Design the rod that carries a robot turret's attitude up to the elbow, so that the load at the wrist stays level; it is pushed or pulled with 2.1 kN. Its ends fit over parallel pins of Ø24.96, 900 mm apart, whose spigots are 27 mm long, and a Ø50 washer with an M10 screw draws each end against the pin's shoulder. With the arm fully forward, a round housing of 203 mm radius lies beside the rod: its axis is 230 mm along from the first pin and 207 mm below the line between the pins. We need 200 a year, for a painted machine in a dusty hall.

A straight rod 36 mm deep would reach down to 189 mm from the housing's axis and cut into it by 14. So I bow the shank 25 mm away from the housing between 200 and 700 mm, which leaves about 11 mm of air.

The bow costs bending: 2.1 kN × 25 mm = 52 N m. On a 36 × 22 mm section, with the direct load, that makes about 15 MPa, which ductile iron carries easily. Sand casting gives the bow and the eyes for no extra work; only the eyes are faced and bored.

The eyes are 28 mm wide, 1 mm more than the spigots, so the washer clamps the eye and not the pin. Their 36 mm radius gives the Ø50 washer a full seat round the Ø25 bore.

CAD program (FreeCAD, mm):

```python
"""Lower rod."""

import math
import FreeCAD as App
import Part
from FreeCAD import Vector

UP = Vector(0, 0, 1)
DRAFT = 1.5
SLOPE = math.tan(math.radians(DRAFT))
BLEND = 6
BREAK = 0.5  # chamfer at the bores' mouths; the blend also ends this far below the eyes' faces
ARM_LENGTH = 900
EYE_RADIUS = 36
EYE_WIDTH = 28
EYE_BORE = 25
ROD_EDGE, ROD_NECK = 6, 60
LEVEL_DEPTH = 36
LEVEL_HALF = 11
BOW, BOW_FROM = 25, 200


def belt(circles, inset=0, z=0):
    """The outline that runs anticlockwise round the circles (x, y, radius)."""
    wheels = [(Vector(x, y, z), r - inset) for x, y, r in circles]
    spans = []
    for (a, ra), (b, rb) in zip(wheels, wheels[1:] + wheels[:1]):
        turn = App.Rotation(UP, -math.degrees(math.acos((ra - rb) / (b - a).Length)))
        out = turn.multVec((b - a).normalize())
        spans.append((a + out * ra, b + out * rb))
    edges = []
    for (start, end), (onward, beyond), (centre, r) in zip(spans, spans[1:] + spans[:1], wheels[1:] + wheels[:1]):
        way = (end - start).normalize() - (beyond - onward).normalize()
        middle = centre + way.normalize() * abs(r)
        edges.append(Part.LineSegment(start, end).toShape())
        edges.append(Part.Arc(end, middle, onward).toShape())
    return Part.Wire(edges)


def beam(circles, half, edge):
    """A link's body: drafted to both sides of its parting plane."""
    block = Part.makeLoft([belt(circles), belt(circles, SLOPE * half, half)], True, True)
    block = block.makeFillet(edge, [e for e in block.Edges if e.CenterOfMass.z > half - 0.01])
    return block.fuse(block.mirror(Vector(0, 0, 0), UP)).removeSplitter()


def turned(profile):
    """A solid of revolution about Z from its section (radius, z)."""
    points = [Vector(r, 0, z) for r, z in profile]
    face = Part.Face(Part.makePolygon(points + points[:1]))
    return face.revolve(Vector(0, 0, 0), UP, 360)


def rod_body(length, depth, half, eye_half, bow):
    eye, edge = EYE_RADIUS - 3, depth / 2 + ROD_NECK
    circles = [
        (0, 0, eye),
        (75, -edge + bow / 8, -ROD_NECK),
        (BOW_FROM, bow - edge - 40, -ROD_NECK - 40),
        (length - BOW_FROM, bow - edge - 40, -ROD_NECK - 40),
        (length - 75, -edge + bow / 8, -ROD_NECK),
        (length, 0, eye),
        (length - 65, edge + bow / 8, -ROD_NECK),
        (length - BOW_FROM, bow - ROD_NECK - 40, edge + 40),
        (BOW_FROM, bow - ROD_NECK - 40, edge + 40),
        (65, edge + bow / 8, -ROD_NECK),
    ]
    # round bosses across the parting plane, their seams on the rod's outer ends
    root = EYE_RADIUS + SLOPE * eye_half
    boss = turned([(0, -eye_half), (EYE_RADIUS, -eye_half), (root, 0), (EYE_RADIUS, eye_half), (0, eye_half)])
    bosses = [boss.rotated(Vector(0, 0, 0), UP, 180), boss.translated(Vector(length, 0, 0))]
    body = beam(circles, half, ROD_EDGE).multiFuse(bosses).removeSplitter()

    # inside corners where the bosses meet the beam
    reach = EYE_RADIUS + 6
    corners = [
        e for e in body.Edges
        if 10 < e.CenterOfMass.x < length - 10
        and (e.BoundBox.XMax < reach or e.BoundBox.XMin > length - reach)
    ]
    return body.makeFillet(min(BLEND, eye_half - half - BREAK), corners)


rod = rod_body(ARM_LENGTH, LEVEL_DEPTH, LEVEL_HALF, EYE_WIDTH / 2, BOW)

r, h = EYE_BORE / 2, EYE_WIDTH / 2
bore = turned([(0, -h), (r + BREAK, -h), (r, -h + BREAK), (r, h - BREAK), (r + BREAK, h), (0, h)])
for x in (0, ARM_LENGTH):
    rod = rod.cut(bore.translated(Vector(x, 0, 0)))

result = rod
Part.show(result)
```
